- Fixed axle of a two-wheeled hand truck; the wheels turn on it. 8,000 a year.
- Datum: the truck's middle.
- Brackets: 16 mm holes that bear from 152 to 160.5 mm each side. Across each inner face, at 152 mm, runs a slot 4.5 mm wide and 3.8 mm deep, rising 30° toward the back. It is there to stop the axle from turning and sliding.
- Wheels: bearings of 15.9 mm bore, with end faces at 176.5 and 231.5 mm. A 3 mm washer outside them, with 1 mm of play, ends at 235.5 mm and must be kept on.
- Load: 1,330 N upward at 219 mm each side. The truck is wheeled tipped back 30 to 45°.
- Wet streets and salt.

Bright-drawn bar of 15.875 mm fits the bearings as it comes, so only the ends and the cross holes are machined. The steel is C45, zinc plated.

From the middle of the bracket's hole to the wheel load is 63 mm: 1,330 N × 63 mm = 84 N m. The bar's modulus is 393 mm³, which gives 213 MPa against a yield of 500 MPa.

A 3 mm hole at 153.5 mm each side takes a spring pin that lies in the bracket's slot. It sits where the bending is high, so its direction matters. It follows the slot's 30° and lies level when the truck is tipped back 30°. Its mouths are then at the bar's neutral height, where bending stresses them least. Upright, their edges see an estimated 380 MPa; test this.

A 4 mm hole at 237.5 mm takes a split pin, right outside the washer. Another 7 mm of bar makes 489 mm in all, with 1 mm chamfers.

The model, in FreeCAD:

```python
"""Axle, drawn along z, with z = 0 at the truck's middle. The cross holes run along y, which on the truck rises 30° toward the back."""

import FreeCAD as App
import Part
from FreeCAD import Vector

FRAME_W = 312
GROOVE_D = 4
RAIL_X = FRAME_W / 2
BEARING_NOSE = 2.5
HUB_L = 50
HUB_X = 179
AXLE_D = 15.875
AXLE_CHAMFER = 1
AXLE_WASHER_T, END_PLAY, AXLE_TAIL = 3, 1, 7
PIN_D = 3
SPLIT_PIN_D = 4
OUTER_WASHER_X = HUB_X + HUB_L + BEARING_NOSE + END_PLAY
PIN_X = RAIL_X - GROOVE_D + PIN_D / 2
SPLIT_PIN_X = OUTER_WASHER_X + AXLE_WASHER_T + SPLIT_PIN_D / 2
AXLE_L = 2 * (SPLIT_PIN_X + AXLE_TAIL)

axle = Part.makeCylinder(AXLE_D / 2, AXLE_L, Vector(0, 0, -AXLE_L / 2))
rims = [e for e in axle.Edges if isinstance(e.Curve, Part.Circle)]
axle = axle.makeChamfer(AXLE_CHAMFER, rims)
for d, x in (PIN_D, PIN_X), (SPLIT_PIN_D, SPLIT_PIN_X):
    for z in (-x, x):
        axle = axle.cut(
            Part.makeCylinder(d / 2, 2 * AXLE_D, Vector(0, -AXLE_D, z), Vector(0, 1, 0))
        )

result = axle
Part.show(result)
```
